Design the axle on which a mower's trailing wheel turns.

It passes through a sheet-steel fork. The legs are 2.5 mm thick and 62 mm apart inside. One hole is 8.25 mm wide, the other 8.1 mm. Between the legs two plain bushes in the wheel run on it. Their bore is 8.06 mm, and their middles lie 25.5 mm either side of the centre.

- The axle must not turn in the fork, or it would wear the holes.
- It must not come out at either end.
- It goes in from one side, after the wheel is in place.
- Load: 120 N in a bump, shared by both bushes.
- It runs wet and dirty without grease, and rust would ruin the bushes.
- 50,000 a year.

Rust decides the material: stainless 304. The shank is 7.96 mm thick, which leaves 0.1 mm in the bushes. Strength is no issue. Each bush puts 60 N about 7 mm from its fork leg, so about 400 N mm on a section modulus of 49 mm³, or 8 MPa.

A head 13 mm wide and 2.5 mm thick stops it on one side. Under the head is a short neck, knurled to 8.33 mm. It bites into the 8.25 mm hole and keeps the axle from turning, while the rest slides through freely. The other end stands 4 mm out of its leg, with a 7 mm groove for an E-clip just outside the leg. The tip is chamfered to find the second hole.

Head, neck and shank follow one another in steps, which suits cold heading from wire. Turning the axle from 13 mm bar would cut more than half of it to chips. The knurl is rolled, and the groove comes last.

The model, in FreeCAD:

```python
"""Caster axle."""

import FreeCAD as App
import Part
from FreeCAD import Vector

FORK_SHEET = 2.5
FORK_INSIDE = 62
CASTER_PIN = 8
FORK_HOLES = (8.25, 8.1)
AXLE_GROOVE = -FORK_INSIDE - 2 * FORK_SHEET - 0.6


def span(u0, u1, v0, v1):
    return [(u0, v0), (u1, v0), (u1, v1), (u0, v1)]


def lathe(profile):
    """Revolves a profile of corners (radius, level) about the z axis."""
    corners = [Vector(radius, 0, level) for radius, level in profile]
    face = Part.Face(Part.makePolygon(corners + corners[:1]))
    turned = face.revolve(Vector(0, 0, 0), Vector(0, 0, 1), 360)
    return Part.makeSolid(turned.Shells[0])


def axle_profile():
    end = -FORK_INSIDE - 2 * FORK_SHEET - 4
    r, neck = CASTER_PIN / 2 - 0.02, FORK_HOLES[0] / 2 + 0.04
    return [(0, end), (r - 0.6, end), (r, end + 0.6), (r, -FORK_SHEET), (neck, 0.5 - FORK_SHEET), (neck, 0), (6.5, 0), (6.5, 2.5), (0, 2.5)]


axle = lathe(axle_profile())
axle = axle.cut(lathe(span(3.5, 5, AXLE_GROOVE - 1, AXLE_GROOVE)))

result = axle
Part.show(result)
```
